Please design the hinge rail of a small box lid: the strip at the back of its frame, under the lid's panel. Dimensions run from the middle of the rail's lower edge, on its outer face.

The frame's two side strips are 12.5 mm high, and their rebates take a rail 8 mm thick from -85 to +85 mm. The panel lies on top, 12.5 mm up, and must not be pierced.

Two butt hinges, 20 mm long, sit at ±62 mm. Their pin axis is 0.4 mm outside the outer face and 0.15 mm below the lower edge. The leaf's seat is 1.35 mm above the pin axis. Each leaf takes two 2 x 10 mm screws, 4.6 mm inward of the pin and 6 mm either side of the hinge's middle; their points end 9.2 mm above the seat.

When the lid is folded right back, its own weight pulls about 7 N outward across the two hinges. The lid is used indoors and painted by its owner. Quantity: 40,000 a year.

There is little height here for a screw. The leaf's seat lies 1.35 - 0.15 = 1.2 mm above the lower edge, so the points end about 10.4 mm up. I drill the pilots 10.5 mm deep, which leaves 2 mm under the panel.

The rail is pine strip, 170 x 12.5 x 8 mm, with the grain along it and left bare for paint. The pilots are 1.4 mm across and stand 4.2 mm behind the outer face. That leaves 3.5 mm of wood on the outside, where the folded lid pulls, and 3.1 mm on the inside.

Both recesses are 1.2 mm deep and 20.6 mm long, 0.3 mm more than the leaf at each end. They are open to both faces, so the router runs straight across, and it drills the pilots from the same edge. The ends stay square, for the side strips' rebates. The outer long edges have a 0.5 mm bevel.

CAD program (CadQuery, mm):

```python
"""Lid back."""

import cadquery as cq

WIDTH = 178
WALL = 8
EASE = 0.5  # bevel on the outer edges; the corners get theirs when the glued boxes are sanded
LIP = 4  # what a corner rebate leaves of a side
FIT = 0.3  # room beside a hinge leaf, at each end
RIM = 12.5  # height of a lid's frame
END = WIDTH - 2 * LIP
HINGE_PILOT_D = 1.4
HINGE_PILOT = 10.5
HINGE_L = 20  # length along the pin
HINGE_K = 2.7  # knuckle diameter
HINGE_HX = [4.6, 4.6]  # each hole of a leaf: from the pin's axis
HINGE_HY = [-6, 6]  # each hole of a leaf: along the pin, from the middle
HINGE_AT = [-62, 62]  # across the box
LID_GAP, PIN_OUT = 0.3, 0.4  # against binding: gap at the hinge side, and the pin outside the end face
RECESS_L, RECESS_DEEP = HINGE_L + 2 * FIT, (HINGE_K - LID_GAP) / 2
HINGE_HOLES = [(at + along, inward - PIN_OUT) for at in HINGE_AT for along, inward in zip(HINGE_HY, HINGE_HX)]


def wall(length, height, thickness):
    """A planed strip along x, standing on z = 0 with its outer face on y = 0."""
    return (
        cq.Workplane("XY")
        .box(length, thickness, height, centered=(True, False, False))
        .edges("|X and <Y")
        .chamfer(EASE)
    )


strip = wall(END, RIM, WALL)

recesses = (
    cq.Workplane("XY")
    .pushPoints([(x, WALL / 2) for x in HINGE_AT])
    .rect(RECESS_L, WALL)
    .extrude(RECESS_DEEP)
)
pilots = (
    cq.Workplane("XY")
    .pushPoints(HINGE_HOLES)
    .circle(HINGE_PILOT_D / 2)
    .extrude(HINGE_PILOT)
)

result = strip.cut(recesses).cut(pilots)
```
